Front half of a toy robot's hollow body; 100,000 a year. Millimetres from the floor under its middle: x left, y back, z up.

- Rear half: meets it at y 0; four 2 × 12 screws from behind at (±19.3, z 53.5), (±23.5, z 36.5). At the lower two, its tubes, 6.7 outside and 4.2 inside, slide 6 over this half's bosses.
- Head: trap its 2.2 floor, which starts at z 73 and has an 18.2 × 9.2 opening; five wires pass. Its lower screw runs along y at x 0, z 77.4, in a 4 boss before y −2 and a 6.4 tube behind; the neck must clear them.
- Feet: posts 9 × 10 at x ±22.4, y 0; flanges from z 28.9.
- Arms: axes through (±30, 0, 66.8), rising outward 15°. Pegs with a 7 groove, 1.2 rubber ring and 11 flange turn in a 3 wall, its face 6.5 inboard. They must hold before the back is on.
- Circuit board: front face y −8.6, screws (±13, z 47.5), pushed with 40 N at z 54 and z 41.2.
- Windows: shield 13.2 × 14.6 from z 47.2; oval 8.2 × 5.2 at z 41.2; round 6.6 at (±9.9, z 61.4).
- Pull on any limb: 70 N.

Every limb crosses the plane y 0, so this half forms half of each seat and the rear half closes it. Moulded ABS with 1.8 mm walls suits the shape and the volume, and the windows open along the mould's pull.

The neck is a hollow post with flanges 1.6 mm wide over the head's floor. At 70 N its 1.5 mm side walls see 35 × 1.6/(9 × 1.5²/6) = 17 MPa in bending, well under ABS's yield near 40.

The arm bores are 8.9 mm, which squeezes the ring's cord from 1.2 to 0.95 mm. They run on 2.5 mm past the seam as forks, which grip the rings until the back is on.

A lip 0.9 mm high lines up the seam. Screw bosses start with 5 mm of clear hole before the 1.7 mm pilot, so the mould's pin has a stout root. Four ribs stop the circuit board from tipping on its two screws when a key is pushed.

CAD program (build123d, mm):

```python
"""Torso front."""

import math
from bisect import bisect_left
from functools import cache
from itertools import accumulate
from build123d import *

DRAFT, PIN_DRAFT, SHUT_OFF = 1, 0.8, 3  # degrees; the last where the mould's halves shut on each other
WALL = 1.8  # helmet, torso and shoes
PLAY = 0.1
RING_GLAND = 0.95
LIP_H, LIP_WALL, LIP_PLAY = 0.9, 0.9, 0.1  # lap joint along the seams
SCREW_L = 7
LONG_SCREW_L = 12
PILOT_D, PILOT_L, LEAD_IN, CLEAR_D, BOSS_D = 1.7, 6.5, 0.2, 2.2, 4
PILOT_STEP = LONG_SCREW_L - SCREW_L
WELL_FLOOR = 1.3
TRUNK = ((0, 0, 50), (25, 25, 22.5, 21, 24, 24), (2.6, 2.8), (2.7, 5.5), (2.7, 2.3), (2.7, 2.5), 0)
LEG = ((18, 0, 30), (8, 13.3, 16, 17, 9, 24), (3.3, 2.6), (2.2, 1.7), (2.4, 2.5), (2.4, 2.3), 0)
HEAD_Z, CHIN = 93, -20
CHIN_WALL = 2.2  # the helmet's floor, which the neck's flanges pull on
MAIN_BOARD_T = 1.6
HIP_Z, NECK_D = 27, 27.6
TOP_Z = HEAD_Z + CHIN
NECK_W, NECK_T, NECK_FLANGE, FLANGE_T = 18, 9, 1.6, 2  # keyed post inside the helmet
COLLAR_Z, COLLAR_W, COLLAR_H, COLLAR_DEPTH = 77, 41, 22, 0.75
SHIELD = [(4.9, 47.2, 1), (6.8, 54.2, 4), (5.2, 59, 5), (1.8, 61.8, 3)]  # half outline
POWER_Z = 41.2
POWER_W = 8.2
POWER_H = 5.2
CHEST_EYE = (9.9, 61.4)
CHEST_EYE_D = 6.6
DIMPLES = [(17.8, 50.2), (16.6, 48.3), (18.7, 48.2), (17.6, 46.3), (16.6, 44.3), (18.7, 44.3), (17.6, 42.3)]
DIMPLE_D, DIMPLE_DEPTH, CREASE_X, CREASE_TOP = 1.4, 0.3, 21.2, 41
TORSO_SCREWS = [(s * x, 0, z) for x, z in ((19.3, 53.5), (23.5, 36.5)) for s in (-1, 1)]
MAIN_BOARD_Y = -7
MAIN_BOARD_FACE = MAIN_BOARD_Y - MAIN_BOARD_T
MAIN_BOARD_RESTS, REST_W, REST_T = [(s * x, z) for x, z in ((8, 34.2), (14, 65)) for s in (-1, 1)], 2.4, 1  # ribs that keep it from tipping on its screws under a key
MAIN_BOARD_SCREWS = [(-13, 47.5), (13, 47.5)]
SHOULDER, SHOULDER_TILT, BLOCK_BACK = (30, 0, 66.8), 15, -6.5
PEG_D = 7
PEG_L = 3
HORN_H, HORN_SPAN = 2.5, 12  # the chest's half of the peg's bore runs on as a fork, which grips the ring until the back is on
ANKLE_X = 22.4
ANKLE_W = 9
ANKLE_L = 10
X, Y, Z = Vector(1, 0, 0), Vector(0, 1, 0), Vector(0, 0, 1)
CUT, COMMON = Mode.SUBTRACT, Mode.INTERSECT


@cache
def pebble(form, inset=0.0, at=Plane.XY):
    """A sculpted body, lofted through evenly spaced sections; inset gives the same body so far under its skin."""
    centre, radii, plan, side_fall, front_fall, back_fall, lean = form
    left, right, front, back, down, up = (r - inset for r in radii)

    def level(t):
        return t * (up if t > 0 else down), *((1 - abs(t) ** n[t > 0]) ** (1 / n[t > 0]) for n in (side_fall, front_fall, back_fall))

    fine = [v for k in range(1, 1000) if min((v := level(math.sin(math.pi / 2 * math.sin(math.pi * (k / 1000 - 0.5)))))[1:]) > 0.22]
    reach = (1, (left + right) * 0.35, front / 2, back / 2)
    run = [0, *accumulate(math.hypot(*(r * (q - p) for r, p, q in zip(reach, a, b))) for a, b in zip(fine, fine[1:]))]
    sections = []
    for k in range(25):
        z, wide, fore, aft = fine[min(bisect_left(run, run[-1] * k / 24), len(fine) - 1)]
        points = []
        for j in range(3, 31):
            c, s = math.cos(j * math.tau / 28), math.sin(j * math.tau / 28)
            r = (abs(c) ** plan[s > 0] + abs(s) ** plan[s > 0]) ** (-1 / plan[s > 0])
            y = r * s * (back * aft if s > 0 else front * fore)
            points.append(at.from_local_coords(Vector(centre) + (r * c * (right if c > 0 else left) * wide - lean * y, y, z)))
        sections.append(Wire([Edge.make_spline(points, periodic=True, parameters=list(range(29)))]))
    return Solid.make_loft(sections)


def outline(corners, grow=0.0):
    """A polygon of (x, y) or (x, y, corner radius), its sides moved outward by grow."""
    points = [Vector(*c[:2]) for c in corners]
    sides = [(b - a).normalized() for a, b in zip(points, points[1:] + points[:1])]
    hand = math.copysign(1, sum(a.cross(b).Z for a, b in zip(points, points[1:] + points[:1])))
    moved = [p + (a + b).cross(Z) * (hand * grow / (1 + a.dot(b))) for p, a, b in zip(points, sides[-1:] + sides, sides)]
    with BuildSketch() as sketch:
        Polygon(*moved[::int(hand)], align=None)
        for corner, point, a, b in zip(corners, moved, sides[-1:] + sides, sides):
            if corner[2:] and corner[2] and (radius := corner[2] + grow * math.copysign(1, hand * a.cross(b).Z)) > 0.1:
                fillet(sketch.vertices().sort_by_distance(point)[0], radius)
    return sketch.sketch


def both_sides(half):
    return half + [(-x, *rest) for x, *rest in half[::-1]]


def oblong(x0, x1, y0, y1, radius=0):
    return [(x0, y0, radius), (x1, y0, radius), (x1, y1, radius), (x0, y1, radius)]


def prism(plane, sketch, length, taper=0, both=False):
    """A sketch drawn out from a plane; with a positive taper it narrows on the way, with a negative one it widens."""
    with BuildPart() as body:
        with BuildSketch():
            add(sketch)
        extrude(amount=abs(length), both=both and not taper)
        if taper:
            draft(body.faces().filter_by(Plane.XY, reverse=True), Plane.XY, taper)
        if length < 0 or both and taper:
            mirror(about=Plane.XY, mode=Mode.ADD if both else Mode.REPLACE)
    return plane.location * body.part


def slab(plane, corners, depth=40, taper=DRAFT, grow=0.0):
    """An outline on a parting plane, drawn out to both sides with draft."""
    return prism(plane, outline(corners, grow), depth, taper, both=True)


def rod(start, way, d, length, taper=0.0):
    """A round boss or pin of diameter d at its start, which widens by its draft."""
    plane = Plane(Vector(start), z_dir=way)
    if not taper:
        return Solid.make_cylinder(d / 2, length, plane)
    return Solid.make_cone(d / 2, d / 2 + length * math.tan(math.radians(taper)), length, plane)


def turned(corners, at=Plane.XY):
    """A profile of (radius, height) revolved about the plane's normal."""
    with BuildPart() as body:
        with BuildSketch(Plane.XZ):
            add(outline(corners))
        revolve(axis=Axis.Z)
    return at.location * body.part


def beyond(plane, past=0.0):
    """All that lies further than past along the plane's normal."""
    return Solid.make_box(400, 400, 200, Plane(plane.from_local_coords((-200, -200, past)), plane.x_dir, plane.z_dir))


def lapped(body, seam, lip):
    """The half of a hollow body behind the seam plane, with the lip of the lap joint or its rebate."""
    with BuildPart() as half:
        add(body(0))
        if lip:
            add(beyond(seam, LIP_H), mode=CUT)
            add(beyond(seam) - body(LIP_WALL + LIP_PLAY), mode=CUT)
        else:
            add(beyond(seam), mode=CUT)
            add(beyond(seam, -LIP_H - PLAY) & body(LIP_WALL), mode=CUT)
        add(body(WALL), mode=CUT)
    return half.part


def screw_boss(joint, way, length=30):
    """way points from the thread to the head."""
    return rod(joint, -way, BOSS_D, length, PIN_DRAFT)


def pilot(joint, way, depth=PILOT_L, step=0):
    """step: the length of a clear hole ahead of the pilot, which gives the mould's pin a stout root."""
    r, clear = PILOT_D / 2, CLEAR_D / 2
    mouth = [(clear, 0.5), (clear, 0), (clear - 0.05, -step)] if step else [(r + LEAD_IN, 0.5), (r + LEAD_IN, 0)]
    return turned([(0, 0.5), *mouth, (r, -step - LEAD_IN), (r - depth * math.tan(math.radians(PIN_DRAFT)), -step - depth), (0, -step - depth)], Plane(Vector(joint), z_dir=way))


def rest(x, y, z, way):
    """A rib from the shell, on whose end a board lies."""
    return prism(Plane((x, y, z), X, way), outline(oblong(-REST_W / 2, REST_W / 2, -REST_T / 2, REST_T / 2)), 16, -0.6)


def front_window(sketch):
    return prism(Plane.XZ.offset(8), sketch, 20)


FRONT_SEAM = Plane((0, 0, 0), X, Y)


def shoulder_place(side):
    return Location((side * SHOULDER[0], *SHOULDER[1:])) * Rot(0, -side * SHOULDER_TILT, 0)


@cache
def torso_body(inset):
    seat = BLOCK_BACK - 0.02 - inset * (PEG_L - 0.02) / WALL
    slope = math.tan(math.radians(SHOULDER_TILT))
    seat_x = [SHOULDER[0] + seat * math.hypot(1, slope) - slope * (z - SHOULDER[2]) for z in (55 - 4 * inset, TOP_Z - inset)]
    bounds = [(36, HIP_Z + inset), (36, 50), (seat_x[0] + 0.5, 53), (seat_x[0] - slope * 4 * inset, 55), (seat_x[1], TOP_Z - inset)]
    with BuildPart() as body:
        add(pebble(TRUNK, inset))
        add(pebble(LEG, inset))
        add(pebble(LEG, inset).mirror(Plane.YZ))
        add(slab(Plane.XZ, both_sides(bounds), 30), mode=COMMON)
    return body.part


def shield_shape(grow):
    return outline(both_sides(SHIELD), grow)


def power_shape(grow):
    with BuildSketch() as sketch:
        with Locations((0, POWER_Z)):
            SlotOverall(POWER_W + 2 * grow, POWER_H + 2 * grow)
    return sketch.sketch


def chest_eye_shape(grow):
    with BuildSketch() as sketch:
        with Locations(CHEST_EYE):
            Circle(CHEST_EYE_D / 2 + grow)
    return sketch.sketch


def neck_post():
    under = TOP_Z + CHIN_WALL + PLAY
    half = [(NECK_W / 2, TOP_Z - 1), (NECK_W / 2, under), (NECK_W / 2 + NECK_FLANGE, under), (NECK_W / 2 + NECK_FLANGE, under + FLANGE_T), (3.9, under + FLANGE_T), (3.3, under + 0.2), (1.4, under - 1.5)]
    return slab(Plane.XZ, both_sides(half), NECK_T / 2, SHUT_OFF)


def neck_ring(inset):
    return rod((0, 0, 64), Z, NECK_D - 2 * inset, 12) & slab(Plane.XZ, oblong(-20, 20, 60, TOP_Z - inset), 20)


def peg_seat(side):
    """On the swing axis at the chest's face, looking inward; its x runs along the robot's y."""
    return Plane(shoulder_place(side) * Plane((side * BLOCK_BACK, 0, 0), Y, -X * side).location)


def peg_bore(side):
    return rod(peg_seat(side).from_local_coords((0, 0, -1)), peg_seat(side).z_dir, PEG_D + 2 * RING_GLAND, PEG_L + 2)


def fork_gap(side):
    """From the bore backward, with a flared mouth that leads the ring in."""
    r = PEG_D / 2 + RING_GLAND
    half = [(0, r + 0.01), (HORN_H - 1.3, r + 0.04), (HORN_H + 0.2, r + 0.6)]
    return prism(peg_seat(side).offset(-1), outline(half + [(y, -u) for y, u in half[::-1]]), PEG_L + 2)


def fork(side):
    plane = peg_seat(side)
    return prism(Plane(plane.from_local_coords((-0.5, 0, PEG_L / 2)), plane.z_dir, Y), outline(oblong(0.1 - PEG_L / 2, PEG_L / 2 - 0.15, -HORN_SPAN / 2, HORN_SPAN / 2)), HORN_H + 0.5, DRAFT)


def fork_room(side):
    half = [(-1, HORN_SPAN / 2 + 2 * PLAY), (HORN_H + PLAY, HORN_SPAN / 2 + PLAY)]
    return prism(peg_seat(side).offset(-1), outline(half + [(y, -u) for y, u in half[::-1]]), PEG_L + 1.6)


def neck_way():
    return slab(Plane.XZ, oblong(1.5 - NECK_W / 2, NECK_W / 2 - 1.5, TOP_Z - 4, TOP_Z + 6), NECK_T / 2 - 1.5)


def ankle_hole(side):
    return slab(Plane.XZ, oblong(side * (ANKLE_X - ANKLE_W / 2 - PLAY), side * (ANKLE_X + ANKLE_W / 2 + PLAY), HIP_Z - 2, HIP_Z + WALL + 0.5), ANKLE_L / 2 + PLAY, SHUT_OFF)


def torso_half(seam, lip):
    with BuildPart() as half:
        add(lapped(torso_body, seam, lip))
        add(neck_ring(0) - pebble(TRUNK, WALL - 0.4) - beyond(seam))
        add(neck_ring(WALL), mode=CUT)
        add(neck_post() - beyond(seam))
        add(neck_way(), mode=CUT)  # for the wires
        for side in (-1, 1):
            if lip:
                add(fork(side))
            add(peg_bore(side), mode=CUT)
            add(fork_gap(side) if lip else fork_room(side), mode=CUT)
            add(ankle_hole(side), mode=CUT)
    return half.part


with BuildSketch() as collar:
    with Locations((0, COLLAR_Z)):
        Ellipse(COLLAR_W / 2, COLLAR_H / 2)
with BuildPart() as torso:
    add(torso_half(FRONT_SEAM, lip=True))
    add(prism(Plane.XZ, collar.sketch, 30) - pebble(TRUNK, COLLAR_DEPTH) - rod((0, 0, 60), Z, NECK_D + 0.2, 20), mode=CUT)
    for joint in TORSO_SCREWS:
        add(screw_boss(joint, Y) & torso_body(WALL - 0.4))
        add(pilot(joint, Y, step=PILOT_STEP), mode=CUT)
    for x, z in MAIN_BOARD_SCREWS:
        add(screw_boss((x, MAIN_BOARD_FACE, z), Y) & torso_body(WALL - 0.4))
        add(pilot((x, MAIN_BOARD_FACE, z), Y, PILOT_L + WELL_FLOOR - MAIN_BOARD_T - 0.2, PILOT_STEP), mode=CUT)
    for x, z in MAIN_BOARD_RESTS:
        add(rest(x, MAIN_BOARD_FACE - PLAY / 2, z, -Y) & torso_body(WALL - 0.4))
    add(front_window(shield_shape(0)), mode=CUT)
    add(front_window(power_shape(0)), mode=CUT)
    eye = front_window(chest_eye_shape(0))
    dimples = Part() + [rod((x, -12, z), -Y, DIMPLE_D, 12) for x, z in DIMPLES] - pebble(TRUNK, DIMPLE_DEPTH)
    crease = front_window(outline([(CREASE_X - 0.5, HIP_Z - 1), (CREASE_X + 0.5, HIP_Z - 1), (CREASE_X + 1.1, CREASE_TOP), (CREASE_X + 0.5, CREASE_TOP)]))
    crease = crease - pebble(LEG, 0.4) - pebble(TRUNK, -0.1)
    for feature in (eye, dimples, crease):
        add(feature, mode=CUT)
        add(feature.mirror(Plane.YZ), mode=CUT)

result = torso.part
```
